On each side of a pool cleaner an axle screw, with a head 9.5 mm across and 3.7 mm high, sits in the middle of a round recess in a white side panel, and a cap has to hide it and still come off with a flat blade for service. The recess is 38 mm across and 4.5 mm deep; its floor is 2.5 mm thick and has three slots at 120 degrees, each 6.6 mm wide and reaching from 16.1 to 18.7 mm from the centre, and a wheel turns 5.5 mm behind the floor there. Sun and chlorinated water act on it, it carries no working load, and 40,000 are needed a year.

ASA keeps its white in the sun, and injection moulding forms cap and snaps in one shot. The cap is 37.8 mm across, 0.1 mm clear of the recess all round, and 7.1 mm high at its crown. Inside it leaves 1.4 mm over the screw's head.

Three legs, 6 mm wide and 1.15 mm thick, pass the slots and hook 0.5 mm under the floor, with their tips 19.2 mm from the centre. They start near the cap's roof, so about 7 mm of each leg bends: 1.5 × 1.15 × 0.5 / 7² = 1.8% strain. ASA bears about 1.9% in a snap that is seldom worked, so this suits a cap that comes off only for service. Hooks of 0.8 mm would take 1.5 × 1.15 × 0.8 / 7² = 2.8%, and the legs might whiten or crack. The hooks end 1.9 mm behind the floor, clear of the wheel.

A slit round each leg frees it to bend, lets the mould reach the hook without a slide, and takes the blade that prises the cap off. The hooks' upper faces slope at 45 degrees, falling outward from the leg, so that prising bends the legs inward. Faces square to the pull would lock under the floor, and might break a leg.

The model, in FreeCAD:

```python
"""Hub cap. Three legs snap under the floor of the panel's recess; a blade in one of their slits prises it off, as the hooks' sloping upper faces bend the legs inward."""

import math
import FreeCAD as App
import Part
from FreeCAD import Vector

WALL = 2.5
FINE = 0.6
SPOKES = 3
CAP_R = 19
CAP_TOP = 6.5


def lean(height, angle=FINE):
    return abs(height) * math.tan(math.radians(angle))


def pad(point, size, root, tip, draft=FINE):
    """Ribs, pads and (subtracted) pockets: size at root, narrowing toward tip."""
    less = lean(tip - root, draft)
    x, y = size[0] / 2, size[1] / 2
    wedge = Part.makeWedge(-x, 0, -y, -y + less, -x + less, x, abs(tip - root), y, y - less, x - less)
    way = math.copysign(1, tip - root)
    wedge.Placement = App.Placement(Vector(point[0], point[1], root), App.Rotation(Vector(1, 0, 0), 90 * way))
    return wedge


def outline(points, y=0):
    """A closed outline of (x, z) points."""
    corners = [Vector(x, y, z) for x, z in points]
    return Part.Face(Part.makePolygon(corners + corners[:1]))


def turned(profile):
    """A profile of (radius, height) revolved about z."""
    return outline(profile).revolve(Vector(0, 0, 0), Vector(0, 0, 1), 360)


CAP_LEG, CAP_LEGS = 6, [180 + 360 * k / SPOKES for k in range(SPOKES)]

r, catch = CAP_R - 0.1, -WALL - 0.1

# The hook's upper face slopes at 45 degrees, and passes catch at the slot's edge
profile = [(-2.9, 4.3), (-1.65, 4.3), (-1.55, catch - 1.8), (-0.8, catch - 1.8), (0.2, catch - 0.8), (0.2, catch - 0.5), (-0.4, catch + 0.1), (-0.5, 5.6), (-2.9, 5.9)]
leg = outline([(CAP_R + x, z) for x, z in profile], CAP_LEG).extrude(Vector(0, -2 * CAP_LEG, 0))
leg = leg.common(pad((CAP_R, 0), (8, CAP_LEG), catch - 1.8, CAP_TOP))

cap = turned([(0, CAP_TOP + 0.6), (r - 1, CAP_TOP - 0.4), (r - 0.06, CAP_TOP - 1.4), (r, 0), (r - 1.6, 0), (r - 1.8, CAP_TOP - 2.3), (0, CAP_TOP - 1.4)])
slit = pad((CAP_R, 0), (5.3, CAP_LEG + 2.2), CAP_TOP + 1, -1)
for angle in CAP_LEGS:
    cap = cap.cut(slit.rotated(Vector(0, 0, 0), Vector(0, 0, 1), angle))
    cap = cap.fuse(leg.rotated(Vector(0, 0, 0), Vector(0, 0, 1), angle))

result = cap.removeSplitter()
Part.show(result)
```
